Here is the moving half of a two-jaw hand clamp. Distances are from the clamp's middle plane and from its pivot, a 3 mm pin. The jaw must press at 7.5 mm from the plane on the back of a panel whose edge lies 6 mm in front of the pivot. The pin is carried by the other half's cheeks, 55.2 mm apart inside. That half also has stop lugs 4.6 mm behind the pivot, 6 to 10 mm beyond the plane, and a back whose rim is 12.35 mm from the plane on this side and bows out to 11.9 mm behind the pivot at mid-height. A spring's four fingers, 7 mm wide at 10 mm pitch, press at 11.5 mm from the plane, 12 mm in front of the pivot, with about 34 N at the jaw. Pinching must open the jaw by 16°. A fixed post stands 20.5 mm from the plane, 5 to 18 mm in front of the pivot. Yearly need: 4,000, for wet use.

The lever must turn freely inside the other half, yet carry the spring's force from a wide jaw into a narrow hinge. It is moulded in polypropylene, which stands the wet and needs no bushing for so small a swing on a steel pin.

Two arms, 7 × 3.4 mm, run inside the cheeks with 0.45 mm to spare on each side. Their 3.2 mm holes turn on the pin. They end 8.5 mm beyond the middle plane, where the lugs can catch them when the clamp is off the panel. A knee ties each arm to the jaw's rim, so the load does not hang on the 3 mm face alone.

The wing stands clear of the other half's back until the jaw has opened by 16°, and then the two meet. At that angle the wing's front corner is about 20 mm from the plane, just clear of the post. Four windows and recesses take the fingers.

CAD program (CadQuery, mm):

```python
"""Clamp lever. The inner jaw with its wing, and two arms that turn between the body's cheeks; a knee ties each arm to the jaw's rim."""

from math import radians, tan
import cadquery as cq

THICK = 6
DRAFT = 0.6
SHUT_OFF = 4  # the lean of edges where a mould's halves close on each other
GLASS_T = 4
SPACER_T = 1
GLUE_T = 0.05
GEL_T = SPACER_T + GLUE_T
CLAMP_H = 60
STACK = THICK + 2 * GLASS_T + GEL_T
GRIP = STACK / 2
NOSE_X = -17
THROAT_X = -5.5
BACK_X = 9.2
JAW_Z, JAW_T, CLAMP_WALL, FACET_H, FACET_T = 13, 3, 2.4, 7.5, 1.5
NOSE_LEAD = 1.6
WING_H, WING_X = 44, -10
WING_WALL, KNEE_L, KNEE_H = 3, 6, 2.2
WING_TOP = [(WING_X - 1, 17.6), (12, 19), (18, 21.2)]
WING_UNDER = [(WING_X - 1, 13.95), (12.6, 15.44), (18, 18.3)]
WINDOWS, WINDOW_PITCH, WINDOW_W, WINDOW_L, SEAT_Z = 4, 10, 8, 4.5, 11.5
PIVOT_D = 3
ARM_W = 7
ARM_T = 3.4
ARM_REACH = 8.5
FINGER_X = -12.1


def below(line):
    """The room under a line of the wing's side view."""
    return (
        cq.Workplane("XZ")
        .polyline([(line[0][0], 0), (line[-1][0], 0), *reversed(line)])
        .close()
        .extrude(WING_H, both=True)
    )


def finger_seats():
    """The recesses in the jaw's face in which the spring's fingers lie, each with a slot for the finger's claw."""
    front, inner, lean = WING_X - WINDOW_L, JAW_Z - JAW_T, (JAW_Z - SEAT_Z) * tan(radians(SHUT_OFF))
    seat = (
        cq.Workplane("XZ")
        .polyline([(front, inner), (FINGER_X, inner), (FINGER_X, SEAT_Z), (WING_X - lean, SEAT_Z), (WING_X, JAW_Z), (front, JAW_Z)])
        .close()
        .extrude(WINDOW_W / 2, both=True)
        .val()
    )
    return cq.Workplane("XY").rarray(1, WINDOW_PITCH, 1, WINDOWS).eachpoint(lambda loc: seat.moved(loc))


def wing_hollow(reach):
    """The room under the wing as far back as reach, with the windows in the wing's root."""
    front, side = WING_X + CLAMP_WALL, WING_H / 2 - WING_WALL
    windows = (
        cq.Workplane("XY", origin=(front - 0.25, 0, GRIP))
        .rarray(1, WINDOW_PITCH, 1, WINDOWS)
        .rect(2 * CLAMP_WALL, WINDOW_W)
        .extrude(10, taper=1)
    )
    return (
        cq.Workplane("XY", origin=(0, 0, GRIP))
        .polyline([(front, -side), (reach, -side), (reach, side), (front, side)])
        .close()
        .extrude(10, taper=1)
        .union(windows)
        .intersect(below(WING_UNDER))
    )


def clamp_outline(inset, radius):
    """The clamp's face."""
    nose, back = NOSE_X + inset, BACK_X - inset
    return (
        cq.Sketch()
        .push([((nose + back) / 2, 0)])
        .rect(back - nose, CLAMP_H - 2 * inset)
        .reset()
        .vertices()
        .fillet(radius)
    )


def jaw_facets():
    """The room over the facets along the top and the bottom of a jaw's face."""
    half = CLAMP_H / 2
    return (
        cq.Workplane("YZ")
        .polyline([(half - FACET_H, JAW_Z), (half, JAW_Z - FACET_T), (CLAMP_H, JAW_Z - FACET_T), (CLAMP_H, JAW_Z)])
        .close()
        .extrude(CLAMP_H, both=True)
        .mirror("XZ", union=True)
    )


inner, half, shoulder = JAW_Z - JAW_T, CLAMP_H / 2 - CLAMP_WALL - 0.45, THROAT_X - 0.8

# the jaw's rim, hollow and open towards the throat
rim = cq.Workplane("XY", origin=(0, 0, JAW_Z)).placeSketch(clamp_outline(0, 2)).extrude(GRIP - JAW_Z, taper=DRAFT)
cavity = cq.Workplane("XY", origin=(0, 0, GRIP)).placeSketch(clamp_outline(CLAMP_WALL, 0.5)).extrude(inner - GRIP, taper=DRAFT)
throat = cq.Workplane("XY", origin=(shoulder, 0, GRIP)).box(CLAMP_H, 2 * CLAMP_H, JAW_Z - GRIP, centered=(False, True, False))
nose_lead = (
    cq.Workplane("XZ")
    .polyline([(NOSE_X, GRIP), (NOSE_X + NOSE_LEAD, GRIP), (NOSE_X, GRIP + NOSE_LEAD)])
    .close()
    .extrude(CLAMP_H, both=True)
)
rim = rim.cut(cavity).cut(throat).cut(nose_lead)

plate = cq.Workplane("XY", origin=(shoulder, 0, inner)).box(ARM_W / 2 - shoulder, 2 * half, JAW_T, centered=(False, True, False))

# each knee is a bar along the arm's side and a foot in the rim
bar = (
    cq.Workplane("XY", origin=(0, 0, inner))
    .polyline([(shoulder - 0.5, half - ARM_T), (0, half - ARM_T), (0, half), (shoulder - 0.5, half)])
    .close()
    .extrude(-KNEE_H, taper=DRAFT)
)
foot = (
    cq.Workplane("XY", origin=(0, 0, inner))
    .polyline([(shoulder - 1, half - ARM_T), (shoulder, half - ARM_T), (shoulder, half + 1), (shoulder - KNEE_L, half + 1)])
    .close()
    .extrude(-KNEE_H, taper=DRAFT)
)
knees = bar.union(foot).mirror("XZ", union=True)

arms = (
    cq.Workplane("XY", origin=(0, 0, inner))
    .pushPoints([(0, -half + ARM_T / 2), (0, half - ARM_T / 2)])
    .rect(ARM_W, ARM_T)
    .extrude(-inner - ARM_REACH, taper=DRAFT)
    .faces("<Z")
    .edges("|Y")
    .fillet(1)
)

wing = (
    cq.Workplane("XY", origin=((WING_X + WING_TOP[-1][0]) / 2, 0, JAW_Z))
    .rect(WING_TOP[-1][0] - WING_X, WING_H)
    .extrude(10, taper=SHUT_OFF)
    .intersect(below(WING_TOP))
)
underside = (
    cq.Workplane("XZ")
    .polyline([(ARM_W / 2, JAW_Z), (CLAMP_H, JAW_Z), (CLAMP_H, 2 * JAW_Z), (ARM_W + 5, 2 * JAW_Z)])
    .close()
    .extrude(WING_H, both=True)
    .intersect(below(WING_UNDER))
)
pivot = cq.Workplane("XZ").circle(PIVOT_D / 2 + 0.1).extrude(CLAMP_H / 2, both=True)

result = (
    rim.union(plate)
    .union(knees)
    .union(arms)
    .union(wing)
    .cut(underside)
    .cut(wing_hollow(BACK_X))
    .cut(finger_seats())
    .cut(jaw_facets())
    .cut(pivot)
)
```
